Inside a cargo hatch, something must turn with the knob and pull the hatch shut against its foam seal. One per drone, 100 a year.

Datum: the knob's shaft, and the hatch's outer face where the shaft passes. A bush ends 5.8 mm inside that face. There the shaft, of PA12, becomes a 7 mm square, 2.8 mm long, with a hole in its end for a 2.9 x 9.5 mm tapping screw with a head 5.6 mm wide and 2.4 mm high.

The fixed frame lies above. Its edge is 22 mm from the shaft along the hatch, and its back is 6.2 mm under the pod's outside, which curves away with a radius of about 150 mm. A quarter turn must free the hatch completely.

The seal has to be squeezed by 1.25 mm and pushes back with up to 30 N. The parcel begins about 40 mm inside. Damp, salty air.

A finger on the shaft does it: upright it reaches behind the frame, and a quarter turn lays it clear. The finger is 14 mm wide and ends 32 mm from the shaft, some 10 mm past the frame's edge. Turned aside, nothing extends more than 10 mm toward the frame, which is 22 mm away.

The nose's face follows the curve of the frame's back, so it bears flat when locked. Beside the flat, a ramp of 18 degrees falls away on each side. Over 4.6 mm it gives 1.5 mm of draw, more than the 1.25 mm the seal needs.

The body is up to 7.1 mm deep. At 30 N on the nose, 26 mm out, bending at the hub stays under 10 MPa.

A 7.2 mm square socket, 2.7 mm deep, takes the torque, and the screw holds the cam on against the seal. The frame pushes the nose inward and prises the cam over the square's edge, 3.5 mm from the axis: 30 x (26 + 3.5) / 3.5 = 253 N on the screw. Some 7 mm of its thread in the shaft, about 64 mm² in shear, bear that at 4 MPa, which PA12 carries. The screw's head stands 0.4 mm out of a 2 mm recess, still some 25 mm short of the parcel. Sintered PA12 makes the curved face and ramps directly, and slides well on the frame.

CAD program (CadQuery, mm):

```python
"""Catch cam. Its nose bears on the back of the hatch frame; the ramp beside it draws the hatch onto the seal."""

import math
import cadquery as cq

LEFT, RIGHT = -1, 1
SIDES = (LEFT, RIGHT)
POD_BOTTOM, POD_TOP = 6, 276
POD_HALF = 110
RING_WALL = 1.2
SEAL_SEAT = 5
CATCH_Z = 201
CATCH_SQUARE = 7
CATCH_CAM = (-13.3, -5.9)
CATCH_SCREW_Z = -11.3


def flank(inset):
    """The pod round the catch, in the catch's frame: y up the flank, z outward."""
    middle, tall = (POD_TOP + POD_BOTTOM) / 2, (POD_TOP - POD_BOTTOM) / 2
    rise = CATCH_Z - middle
    out = POD_HALF * math.sqrt(1 - (rise / tall) ** 2)
    tilt = math.atan2(rise / tall**2, out / POD_HALF**2)
    c, s = math.cos(tilt), math.sin(tilt)
    section = cq.Plane(origin=(0, out * s - rise * c, -out * c - rise * s), xDir=(0, c, s), normal=(1, 0, 0))
    return cq.Workplane(section).ellipse(tall - inset, POD_HALF - inset).extrude(35, both=True)


(low, high), square = CATCH_CAM, CATCH_SQUARE + 0.2
nose = cq.Location((0, 26, -8.5), (1, 0, 0), -10)

part = (
    cq.Workplane("XY", origin=(0, 0, low))
    .circle(10)
    .extrude(high - low)
    .union(cq.Workplane("XY", origin=(0, 14, low)).slot2D(36, 14, 90).extrude(high - low))
    .intersect(flank(SEAL_SEAT + RING_WALL))
)

for side in SIDES:
    ramp = cq.Plane(nose * cq.Location((side * 2, 0, 0), (0, 1, 0), side * 18))
    part = part.cut(cq.Workplane(ramp).center(side * 4, 0.5).box(8, 19, 5, centered=(True, True, False)))

part = part.cut(cq.Workplane("XY", origin=(0, 0, high - 3)).rect(square, square).extrude(3 - high))
part = part.faces("<Z").workplane(origin=(0, 0, 0)).cboreHole(3.2, 6.4, CATCH_SCREW_Z - low)

result = part
```
